- Keeps two tiers of coil ends apart where they carry different phases of a 200 V motor. One goes at each end of the stator.
- Inner tier: out to 47.7 mm from the motor's axis. The outer tier is pressed round the separator and may start no farther out than 48.2 mm.
- Both tiers stand 18 mm out of the steel. Slot insulation covers the first 3 mm.
- The outer coils leave gaps of about 3 mm between neighbours.
- It has to be fitted after the coils are in, then soaked in varnish; up to 140 °C.
- 40,000 a year.

The room between the tiers allows only a film. I take 0.25 mm of PET laminate, class F, rolled to 47.7 mm inside radius, so the outer tier starts at 47.95 mm, inside its limit.

The strip is 16.5 mm wide. Set on the slot insulation 3 mm from the steel, it reaches 19.5 mm, which is 1.5 mm above the coil heads. The two phases then have to bridge that edge, not just the film's thickness.

A closed ring would need a joint, and could not be opened to go between wound coils. So it is a strip about 300 mm long, cut on a steel-rule die and rolled hot into an open ring whose ends stand 0.5 mm apart. The fitter turns that slit to one of the 3 mm gaps between outer coils, where none of them lies over it.

The part in CadQuery (millimetres):

```python
"""Phase separator. A strip of film between the two tiers of coil ends, from the cuffs of the slot insulation to above their heads. z = 0 is its edge on the cuffs, 3 mm from the steel."""

import cadquery as cq

FRAME = 130
CUFF = 3
COIL_END = 18
INNER_TIER, OUTER_TIER = (41.2, 47.7), (47.95, 53.7)  # the coil ends are pressed to these radii
SEPARATOR_W = COIL_END - CUFF + 1.5
SEPARATOR_GAP = 0.5

separator = (
    cq.Workplane("XY")
    .circle(OUTER_TIER[0])
    .circle(INNER_TIER[1])
    .extrude(SEPARATOR_W)
    .cut(
        cq.Workplane("XY").box(
            FRAME, SEPARATOR_GAP, SEPARATOR_W, centered=(False, True, False)
        )
    )
)

result = separator
```
